Carrying a glass code disc on a servo motor's shaft, this hub must run true at up to 5,000 rpm, go on in one angular position only and come off for service. The datum is a shoulder at the end of the shaft's 14 mm neck: behind it stands a tail of 7.98 mm, 12 mm long, with an M4 thread in its end, and ahead of it the neck has a flat 4.5 mm from the axis and 2.5 mm long. Two bearings of 12 mm bore, whose inner rings are 14.9 mm outside, sit from 5 to 15 mm behind the datum, and the disc, 12 mm bore, 36 mm outside and 1 mm thick, lies at 17.5 mm. A clean, dry space surrounds it, and 20,000 are needed a year.

Runout at the disc is an error in every reading, so bore and bearing seat are turned in one chucking, and the seat and the disc's spigot are then ground in one setting, on a mandrel in the bore. Stainless 303 machines freely and won't rust beside the disc.

The 8 mm bore fits the tail with 0.02 mm of play and is 13 mm deep. The 12 mm tail can't touch its floor, so one M4 screw through the end draws the hub squarely against the shaft's shoulder.

A dog 2 mm long reaches over the shoulder and lies on the neck's flat with 0.05 mm to spare. It allows one position only and stops the hub from turning as the screw is tightened.

The seat is 12.01 mm, a light press for the bearings, which stop at a 14.5 mm shoulder that touches only their inner rings. A 20 mm flange then backs the glass, and a spigot of 11.97 mm centres the disc with room for adhesive. That room still lets the disc sit 0.015 mm off the axis, so the hub is turned in its bearings and the disc's track centred under a microscope before the adhesive sets.

The model, in CadQuery:

```python
"""Encoder hub. Its dog lies on the flat of the shaft's neck: it goes on one way only, and can't turn when its screw is tightened."""

import cadquery as cq

CLEARANCE = {2: 2.4, 2.5: 2.9, 3: 3.4, 4: 4.5, 5: 5.5}
PRESS = 0.01
BOND = 0.03
ENCODER_BEARING = (12, 21, 5, 14.9)  # 6801
FLANGE_T = 15
HOUSING_L = 127
SHIELD_Z = FLANGE_T + HOUSING_L
SEAT_T = 12
COVER_PILOT_H = 3
TAIL_D = 8
HUB_Z, TAIL_L = 161, 12
NECK_FLAT = 4.5
FLEXURE_Z = SHIELD_Z + SEAT_T + COVER_PILOT_H
FLEXURE_H = 5.5
FLEX_ROOM = 1  # gap between the encoder's body and the spring plate that holds it
ENCODER_Z = FLEXURE_Z + FLEXURE_H + FLEX_ROOM
ENCODER_FLOOR = 12.5
HUB_DOG, HUB_DOG_L = NECK_FLAT + 0.05, 2
HUB_L, HUB_FLANGE_D, HUB_SHOULDER_D, DISC_SEAT = 19.5, 20, 14.5, 17.5


def half_section(corners):
    """A section of (radius, z) to revolve about the axis."""
    return cq.Workplane("XZ").polyline(corners).close()


def hub_profile():
    """From the front face to the rear face."""
    r, shoulder, spigot = (ENCODER_BEARING[0] + PRESS) / 2, ENCODER_Z + ENCODER_FLOOR - HUB_Z, (ENCODER_BEARING[0] - BOND) / 2
    return [(r - 0.3, -HUB_DOG_L), (r - 0.3, 0), (r, 0.6), (r, shoulder), (HUB_SHOULDER_D / 2, shoulder), (HUB_SHOULDER_D / 2, shoulder + 1), (HUB_FLANGE_D / 2, shoulder + 1),
            (HUB_FLANGE_D / 2, DISC_SEAT), (spigot, DISC_SEAT), (spigot, HUB_L - 0.3), (spigot - 0.3, HUB_L)]


def hub_bore():
    """From the front face to the floor."""
    r = TAIL_D / 2
    return [(r + 0.3, -HUB_DOG_L), (r + 0.3, 0), (r, 0.3), (r, TAIL_L + 1)]


through = CLEARANCE[4] / 2
hub = half_section([*hub_profile(), (through, HUB_L), (through, TAIL_L + 1), *hub_bore()[::-1]]).revolve(360, (0, 0), (0, 1))
hub = hub.cut(
    cq.Workplane("XY")
    .box(HUB_FLANGE_D, HUB_FLANGE_D, HUB_DOG_L, centered=(True, False, False))
    .translate((0, HUB_DOG - HUB_FLANGE_D, -HUB_DOG_L))
)

result = hub
```
